- This ring carries a vacuum pump's baffle cap and cools it, so that oil vapour condenses there.
- Levels go down from plane P, square to the pump's axis; angles from the water legs.
- Cap: rim 154.2 mm outside, 1.5 mm thick, resting at 12.
- Strap above P: two M4 screws at radius 82, at ±90°, reaching 7.3 deep. Each pulls up to 630 N.
- Water tube: 9.5 mm, a hoop of centre radius 91.3 at 16.8, brazed on.
- Skirt: tube of 158.75 mm outside, top edge at 18, brazed on.
- Two 4.8 mm support pins from the body at ±120°, level 6, ending at radius 91.
- Jets of radius 74.7 are drawn up through the ring.
- Gas passes outside, in a 244 mm bore: leave 150 cm².
- High vacuum, hot oil vapour; no trapped air.
- 300 a year.

Heat must travel from the cap's rim to the water tube, so the ring is copper, which conducts some 25 times better than stainless steel. Nickel plating protects it from the oil.

It is turned. A flange 12 mm thick reaches radius 97 and covers the hoop, which ends at 96.1. Below it a hub of radius 86.5 runs down to 24, so the tube is brazed into a corner and touches two faces. The free annulus is π(122² − 97²) = 172 cm².

Inside, a 155 mm bore gives the cap 0.4 mm of play all round. The ledge at 12 narrows to radius 75.5, which still lets the jets through by 0.8 mm. It is cut in one chucking with the top face, so the strap and the rim sit parallel. A recess from below takes 6 mm of the skirt.

The M4 holes go right through, and a 2 mm hole vents each pin pocket, so no air is trapped.

The part in build123d (millimetres):

```python
"""Baffle ring."""

from build123d import *

PLAY = 0.1
BRAZE = 0.08
TAILS_AT = 25
RING_Z, RING_BORE, RING_R, RING_T = -98, 77.5, 97, 12
HUB_R = 86.5
RING_H = 24
LEDGE_R = 75.5
LEDGE_DEPTH = 12
GUARD_D = 158.75
GUARD_IN = 6
PIN_D = 4.8
PIN_IN = 6
PIN_VENT = 2
PIN_Z = RING_Z - RING_T / 2
PINS_AT = (TAILS_AT - 120, TAILS_AT + 120)
STRAP_SCREW = 82
RING_IN = [(RING_BORE + 1, 0), (RING_BORE, -1), (RING_BORE, -LEDGE_DEPTH), (LEDGE_R, -LEDGE_DEPTH), (LEDGE_R, GUARD_IN - RING_H),
           (GUARD_D / 2 + BRAZE, GUARD_IN - RING_H), (GUARD_D / 2 + BRAZE, -RING_H)]
RING_OUT = [(RING_R - 0.5, 0), (RING_R, -0.5), (RING_R, -RING_T), (HUB_R, -RING_T), (HUB_R, -RING_H)]


def turned(outside, inside=None):
    """A round piece between two sections that run the same way; solid without the second."""
    inside = inside or [(0, outside[0][1]), (0, outside[-1][1])]
    with BuildPart() as part:
        with BuildSketch(Plane.XZ):
            Polygon(*outside, *inside[::-1], align=None)
        revolve(axis=Axis.Z)
    return part.part


def blind(d, depth, tap=0, tap_depth=0):
    """A drilled hole down from z = 0, with the drill's point and a thread."""
    mouth = [(tap / 2, 0), (tap / 2, -tap_depth), (d / 2, -tap_depth)] if tap else [(d / 2, 0)]
    return turned([*mouth, (d / 2, -depth), (0, -depth - 0.3 * d)], [(0, 0)])


with BuildPart() as part:
    add(turned(RING_OUT, RING_IN))
    with PolarLocations(STRAP_SCREW, 2, 90):
        CounterBoreHole(3.3 / 2, 2, 9)  # M4, drilled through so that it is vented
    for angle in PINS_AT:
        with Locations(Rot(0, 0, angle - TAILS_AT) * Pos(RING_R, 0, PIN_Z - RING_Z) * Rot(0, 90, 0)):
            add(blind(PIN_D + PLAY, PIN_IN), mode=Mode.SUBTRACT)
            Hole(PIN_VENT / 2, RING_R - LEDGE_R)

result = part.part
```
